The fixed thumb of a robot gripper needs a core that carries its touch pads. Points are (x from the middle, front of the finger hinge, height), with the hinge at height 70.

- Mount: a face through (0, 27.0, 31.3), looking forward and 28° down. On a line along x it has M3 threads behind it at x = ±3.6, and 3 mm dowels at x = ±10, standing 3.5 mm out.
- Palm carrier: its back lies 2.8 mm under (0, 40.7, 39), falling 44° to the front; M2.5 screws at x = -4.5 and 9.
- Lobe board, 23 × 15.6 mm, long side along x: 0.6 mm above (-19, 61.8, 25.3), falling 9°; M1.6 screws 18.4 mm apart, a 4-pin plug of 1 mm pitch beneath, 1.5 mm behind the board's middle. The skin grips 0.5 mm under its edge.
- Prong: bolts to a face at x = 14, with M3 at (36.3, 22) and (43.3, 24.6), and slips over two 3 mm dowels pressed 5 mm into that face at (38.7, 29.8) and (45.5, 18.6).
- A cover is screwed on under the lobe, with one M1.6 at x = -17, 4.4 mm in front of the board's middle.
- Loads: 49 N on the lobe; 50 N on the prong's tip, 64 mm from the mount.

The 50 N knock at 64 mm gives 3.2 N m at the mount. The root bears on the face to 8 mm above the screw line, so the two M3 screws carry about 200 N each. A root 22.2 mm wide joins the mount, the palm carrier's sloping seat and the prong's face.

I mill it from 7075, because faces at several angles must agree in one piece. One dowel sits in a reamed hole and the other in a slot 0.6 mm longer than wide, so the pair locates without fighting over pitch. Deep 6.4 mm counterbores let the M3 heads clamp 7 mm of metal.

The lobe is a plate 5.2 mm thick. Its seat stops 0.7 mm inside the board's edge, which leaves room for the skin's lip. An 8.2 mm hole takes the plug. With 49 N at the lobe's outer end, the metal beside this hole sees about 20 MPa. The small M1.6 threads run right through, which avoids blind tapping.

The model, in CadQuery:

```python
"""Thumb support."""

import math
import cadquery as cq

HINGE_HEIGHT = 70
PALM_LEAN = 28
PALM = cq.Location((0, 0, HINGE_HEIGHT), (1, 0, 0), PALM_LEAN)
PITCH = {1.6: 0.35, 2: 0.4, 2.5: 0.45, 3: 0.5, 5: 0.8}
CLEAR = {1.6: 1.8, 2: 2.2, 2.5: 2.7, 3: 3.4, 5: 5.5}
CAP_RECESS = {2.5: 4.9, 3: 6.4, 5: 9.5}
LEAD_IN = 0.3
DOWEL, DOWEL_TIGHT, DOWEL_SLIP = (3, 10), 2.98, 3.02  # ISO 2338 m6
DOWEL_FLOAT = 0.6  # a slot that only clocks its piece is so much longer than wide
PALM_PAD = (0, 40.7, 39)
PALM_SLOPE = 44
LOBE_PAD, LOBE_SLOPE = (-19, 61.8, 25.3), 9
BASE_DRIVE = dict(plate=3.04)
FRAME_FACE = 39
FRAME_TOP = -13.5
ROOT_X, ROOT_LUG, ROOT_SCREWS, ROOT_DOWELS, ROOT_SCREW_UP, ROOT_GRIP = (-8.2, 14), -13.5, (-3.6, 3.6), (-10, 10), -21.5, 7
PRONG_SCREWS = [(36.3, 22), (43.3, 24.6)]
PRONG_DOWEL_SPOTS = [(38.7, 29.8), (45.5, 18.6)]
CARRIER, CARRIER_SCREWS, CARRIER_SINK = 3.42, (-4.5, 9), 0.6
THIN_BOARD = 0.8
LIP_HIGH = 0.6
PLINTH_BACK = 0.7
PAD_BOARD = (15.6, 23)
PAD_SCREWS = [(0, -9.2), (0, 9.2)]
PLUG_HOLE = 8.2
THUMB_PLUG = (1.5, 0)
LOBE_SCREW = 4.4
LOBE_DEEP = 4.6


def at(x, front, up):
    return (x, -front, up)


def sloped(middle, slope):
    return cq.Location(at(*middle), (1, 0, 0), slope)


def across(points, x0, x1):
    """Extrudes a closed outline through (front, up) or (front, up, corner radius) along the hinges."""
    spots, ends = [cq.Vector(-p[0], p[1], 0) for p in points], []
    for k, corner in enumerate(spots):
        radius = points[k][2] if len(points[k]) > 2 else 0
        a, b = (spots[k - 1] - corner).normalized(), (spots[(k + 1) % len(spots)] - corner).normalized()
        half = math.acos(max(-1, min(1, a.dot(b)))) / 2
        back = radius / math.tan(half)
        middle = corner + (a + b).normalized() * (radius / math.sin(half) - radius) if radius else None
        ends.append((corner + a * back, middle, corner + b * back))
    last = ends[-1][2]
    outline = cq.Workplane("YZ", origin=(min(x0, x1), 0, 0)).moveTo(last.x, last.y)
    for start, middle, end in ends:
        if (start - last).Length > 1e-6:
            outline = outline.lineTo(start.x, start.y)
        if middle is not None:
            outline = outline.threePointArc((middle.x, middle.y), (end.x, end.y))
        last = end
    return outline.close().extrude(abs(x1 - x0))


def bore(part, place, d, start, end):
    """Cuts a cylinder from one depth under a seat to another."""
    return part.cut(cq.Workplane(cq.Plane(place)).workplane(offset=-end).circle(d / 2).extrude(end - start))


def tapped(part, place, size, start, end):
    """A blind thread, with the drill's run-out under it."""
    part = bore(part, place, size, start, end)
    return bore(part, place, round((size - PITCH[size]) * 20) / 20, end, end + 1.6 * PITCH[size])


def lead_in(part, place, d, start=0):
    cone = cq.Solid.makeCone(d / 2, d / 2 + LEAD_IN, LEAD_IN, pnt=cq.Vector(0, 0, -start - LEAD_IN))
    return part.cut(cq.Workplane(obj=cone.moved(place)))


def reamed(part, place, d, start, end):
    """A close hole with its lead-in, and the drill's run-out under it."""
    part = bore(part, place, d, start, end)
    part = bore(part, place, round(d - 0.1, 1), end, end + 0.6)
    return lead_in(part, place, d, start)


def slotted(part, place, d, start, end):
    """A dowel's slot with its lead-in; it lies along the hinges."""
    mouth = cq.Workplane(cq.Plane(flipped(place))).workplane(offset=start)
    slot = mouth.slot2D(DOWEL_FLOAT + d, d).extrude(end - start)
    rim_d = d + 2 * LEAD_IN
    rim = mouth.slot2D(DOWEL_FLOAT + rim_d, rim_d).extrude(LEAD_IN, combine=False, taper=45)
    return part.cut(slot).cut(rim)


def flipped(place):
    return place * cq.Location((0, 0, 0), (1, 0, 0), 180)


def placed(frame, front, up):
    """A point of a frame's side view, in the side view of what carries the frame."""
    x, y, z = (frame * cq.Location(at(0, front, up))).toTuple()[0]
    return -y, z


def on_board(place, spots):
    return [place * cq.Location((x, y, LIP_HIGH + THIN_BOARD)) for x, y in spots]


# The place of a screw's head or a hole's mouth has its z pointing out of the work.
QUARTER = cq.Location((0, 0, 0), (0, 0, 1), 90)
PALM_PLACE = sloped(PALM_PAD, PALM_SLOPE) * QUARTER
LOBE_PLACE = sloped(LOBE_PAD, LOBE_SLOPE) * QUARTER
BASE_PLATE_FRONT = FRAME_FACE + BASE_DRIVE["plate"]
ROOT_SEATS = [cq.Location(at(x, BASE_PLATE_FRONT + ROOT_GRIP, ROOT_SCREW_UP), (1, 0, 0), 90) for x in ROOT_SCREWS]
PRONG_SEATS = [cq.Location(at(ROOT_X[1] + 5, *spot), (0, 1, 0), 90) for spot in PRONG_SCREWS]
CARRIER_SEATS = [PALM_PLACE * cq.Location((0, -x, LIP_HIGH - CARRIER_SINK)) for x in CARRIER_SCREWS]
LOBE_SEAT = LOBE_PLACE * cq.Location((-LOBE_SCREW, -2, -LOBE_DEEP), (1, 0, 0), 180)
THUMB_DOWELS = [cq.Location(at(x, FRAME_FACE, ROOT_SCREW_UP), (1, 0, 0), 90) for x in ROOT_DOWELS]
PRONG_DOWELS = [cq.Location(at(ROOT_X[1], *spot), (0, 1, 0), 90) for spot in PRONG_DOWEL_SPOTS]
DOWEL_DEEP = dict(thumb=3.5, prong=5)
THUMB_DOWEL_END = DOWEL[1] - DOWEL_DEEP["thumb"] + 0.5


def pad_seat_line(place, half):
    return [placed(place, way * half, LIP_HIGH) for way in (-1, 1)]


seat_up, lobe = LIP_HIGH - CARRIER, sloped(LOBE_PAD, LOBE_SLOPE)
palm, half = sloped(PALM_PAD, PALM_SLOPE), PAD_BOARD[0] / 2 - PLINTH_BACK
root = [placed(PALM, BASE_PLATE_FRONT, -30), placed(PALM, BASE_PLATE_FRONT, FRAME_TOP), placed(palm, -5, seat_up),
        placed(palm, 12, seat_up), (49, 24, 2), (48.5, 15.5, 3), (40, 15.5, 6)]
nose = [(41, 16.5, 2), (41, 25, 2), (*placed(lobe, -half, -3.2), 3.3), *pad_seat_line(lobe, half),
        (*placed(lobe, half, -LOBE_DEEP), 1), (*placed(lobe, 0, -LOBE_DEEP), 4), (52, 16.5, 6)]
lug = [(*placed(PALM, BASE_PLATE_FRONT + out, ROOT_SCREW_UP + up), radius) for out, up, radius in ((0, -5, 0), (0, 5, 0), (7, 5, 2), (7, -5, 2))]
reach = PAD_BOARD[1] / 2 - PLINTH_BACK

support = (
    across(root, *ROOT_X)
    .union(across(nose, LOBE_PAD[0] - reach, ROOT_X[0]))
    .union(across(lug, ROOT_LUG, ROOT_X[0]))
)
for place in ROOT_SEATS:
    support = bore(support, PALM * place, CLEAR[3], 0, ROOT_GRIP)
    support = bore(support, PALM * place, CAP_RECESS[3], -30, 0)
for place, hole in zip(THUMB_DOWELS, (reamed, slotted)):
    support = hole(support, PALM * flipped(place), DOWEL_SLIP, BASE_DRIVE["plate"], THUMB_DOWEL_END)
for place in PRONG_SEATS:
    support = tapped(support, place, 3, 5, 10.8)
for place in PRONG_DOWELS:
    support = reamed(support, place, DOWEL_TIGHT, 0, DOWEL_DEEP["prong"])
for place in CARRIER_SEATS:
    support = tapped(support, place, 2.5, CARRIER - CARRIER_SINK, 8.7)
for place in on_board(LOBE_PLACE, PAD_SCREWS):  # the lobe's three threads run right through
    support = bore(support, place, 1.6, THIN_BOARD, 8)
support = bore(support, LOBE_PLACE * cq.Location((*THUMB_PLUG, 0)), PLUG_HOLE, -1, 10)
support = bore(support, LOBE_SEAT, 1.6, 0, LOBE_DEEP + LIP_HIGH)

result = support
```
